A servo is sold with a lever that its owner pushes onto the output by thumb and links to pushrods, in whichever direction and at whichever of several radii, up to 16.4 mm, suits the model. The output is a 25-tooth spline, 5.9 mm across the teeth and 5.2 mm at their roots; from its end, the case lies 3.6 mm below, and an M3 thread goes 5 mm deep for a 6 mm screw with a head 5.6 mm across. The pushrods' wire ends need holes of 1.5 mm. Stall torque is 0.216 N m, or 13 N at the longest radius, outdoors and with some splashing; 100,000 a year.

Four arms at right angles, each with holes at 7.4, 10.4, 13.4 and 16.4 mm, give the owner the choice of direction and radius. The arms are 2.5 mm thick and taper from the hub to rounded tips. With 13 N at the outer hole they see only about 7 MPa, at the groove round the hub.

Moulded PA6-GF30 holds the fine socket teeth. The socket is 3.3 mm deep, so the hub stops 0.3 mm above the case, and the arms pass 4.2 mm above it. Most of its ribs have 0.02 mm of play across the spline. Every fifth one is 0.02 mm tight, so a thumb can push the horn on and it stays there before the screw is in. A bevelled mouth helps to find the teeth.

The screw's head sits in a 6 mm well with 1.9 mm of plastic under it, which leaves about 4 mm of thread engaged.

The part in CadQuery (millimetres):

```python
"""Horn. Its origin is the underside of its hub, 3.3 mm below the spline's end; the arms lie toward +z."""

import math
import cadquery as cq

EDGE_R = 0.2
SPLINE_TEETH, SPLINE_D, SPLINE_ROOT_D, SPLINE_LAND = 25, 5.9, 5.2, 0.14
THREAD_D = 3
HORN_HOLES, HORN_HOLE_D, HORN_TIP_R, HORN_ROOT_W = (7.4, 10.4, 13.4, 16.4), 1.5, 1.9, 8.6
HORN_HUB_D, HORN_ARM_Z, HORN_ARM_T, HORN_SOCKET = 8.6, 3.9, 2.5, 3.3
HORN_RING_D, HORN_RING_H, HORN_MOAT_D, HORN_WELL_D, HORN_WELL_Z = 7.4, 0.7, 9.2, 6, 5.2
HORN_PLAY, HORN_GRIP, HORN_GRIP_EVERY = 0.02, 0.02, 5  # every fifth rib of the socket is tight on the spline, so a thumb pushes it on


def level(z):
    return cq.Workplane("XY", origin=(0, 0, z))


def polar(radius, degrees):
    return radius * math.cos(math.radians(degrees)), radius * math.sin(math.radians(degrees))


def serration(plays=(0,)):
    """The corners of the spline's section: straight flanks between narrow lands. The plays are added to the diameters of its grooves in turn."""
    step, land = 360 / SPLINE_TEETH, math.degrees(SPLINE_LAND / SPLINE_D)
    groove = [(SPLINE_D, land), (SPLINE_ROOT_D, (step - land) / 2), (SPLINE_ROOT_D, (step + land) / 2), (SPLINE_D, step - land)]
    return [polar((across + plays[k % len(plays)]) / 2, k * step + angle) for k in range(SPLINE_TEETH) for across, angle in groove]


reach, top = HORN_HOLES[-1], HORN_ARM_Z + HORN_ARM_T
tip, side, root = reach + HORN_TIP_R, HORN_TIP_R - 0.3, HORN_ROOT_W / 2
arms = [
    (tip, -side), (tip, side), (root, root),
    (side, tip), (-side, tip), (-root, root),
    (-tip, side), (-tip, -side), (-root, -root),
    (-side, -tip), (side, -tip), (root, -root),
]
horn = (
    level(HORN_ARM_Z).polyline(arms).close().extrude(HORN_ARM_T)
    .edges("|Z").filter(lambda e: math.hypot(e.Center().x, e.Center().y) > reach).fillet(HORN_TIP_R - 0.1)
    .edges("|Z").filter(lambda e: math.hypot(e.Center().x, e.Center().y) < HORN_ROOT_W).fillet(2)
    .faces(">Z").edges().fillet(EDGE_R)
)

# hub, with 1 degree of draft
hub_foot_r = HORN_HUB_D / 2 - HORN_ARM_Z * math.tan(math.radians(1))
horn = horn.union(cq.Workplane(obj=cq.Solid.makeCone(hub_foot_r, HORN_HUB_D / 2, HORN_ARM_Z)))

# ring in its moat
horn = horn.cut(level(top).circle(HORN_MOAT_D / 2).extrude(-HORN_RING_H))
horn = horn.union(level(top - HORN_RING_H).circle(HORN_RING_D / 2).extrude(2 * HORN_RING_H))

horn = (
    horn.faces(">Z").workplane(origin=(0, 0, 0))
    .pushPoints([polar(r, angle) for angle in (0, 90, 180, 270) for r in HORN_HOLES])
    .hole(HORN_HOLE_D)
    .faces(">Z").workplane(origin=(0, 0, 0))
    .cboreHole(THREAD_D + 0.2, HORN_WELL_D, top + HORN_RING_H - HORN_WELL_Z)
)

# Futaba 25T socket
socket = level(0).polyline(serration([-HORN_GRIP] + [HORN_PLAY] * (HORN_GRIP_EVERY - 1))).close().extrude(HORN_SOCKET)
lead_in = cq.Workplane(obj=cq.Solid.makeCone(SPLINE_D / 2 + 0.15, SPLINE_D / 2 - 0.45, 0.5))
horn = horn.cut(socket).cut(lead_in)

result = horn
```
